- Covers and seals a bolted seam between two links of a robot arm.
- Seat: a groove 74 mm in diameter and 8 mm wide, open at one edge. At its other edge the link is 75 or 76 mm across.
- Eight countersunk M3 heads lie 0.15 mm below the seat, 4 mm from the open edge, together with a notch 3 mm wide that runs in from that edge.
- At three seams in four another link turns 1 mm beyond the open edge, so nothing may stick out past it. A slide ring and a foam ring 76.4 mm across fill that gap; the foam presses on the open edge and on the end of what lies in the seat.
- At the fourth seam a link 75 mm across butts on the open edge.
- Fitted, it may be up to 80 mm across.
- Dust, splashes and traces of grease; taken off for repairs and used again.
- Yearly need: 16,000.

The screws and notch need a cover that comes off without tools and grips without glue. A closed rubber ring does both. NBR stands the grease.

The bore is moulded at 72.8 mm for a 74 mm seat. That 1.6% of stretch presses it onto the seat around the screw heads and still lets a technician roll it off by hand. It is 8 mm wide, like the seat, so it ends level with the open edge; its grip and the soft foam ring are all that keep it from creeping toward the turning link.

The ring is 1.8 mm thick. Stretched on, it measures about 77.6 mm across and stands 0.8 mm above a 76 mm link, which gives a fingertip an edge to lift. Both outer edges have a 0.3 mm chamfer. The plain section lets the mould part at one edge, so no flash line crosses the face that shows.

CAD program (FreeCAD, mm):

```python
"""Small band."""

import FreeCAD as App
import Part
from FreeCAD import Vector

SEAM_S = dict(seat=37, band=38.2, width=8)
BAND_GRIP = 0.6


def band_profile(s):
    """Its bore is drawn free: it is stretched onto its seat."""
    bore = s["seat"] - BAND_GRIP
    band = s["band"]
    width = s["width"]
    chamfer = 0.3
    return [
        Vector(bore, 0, -width),
        Vector(band - chamfer, 0, -width),
        Vector(band, 0, -width + chamfer),
        Vector(band, 0, -chamfer),
        Vector(band - chamfer, 0, 0),
        Vector(bore, 0, 0),
    ]


corners = band_profile(SEAM_S)

profile = Part.Face(Part.makePolygon(corners + corners[:1]))
piece = profile.revolve(Vector(0, 0, 0), Vector(0, 0, 1), 360)

result = piece
Part.show(result)
```
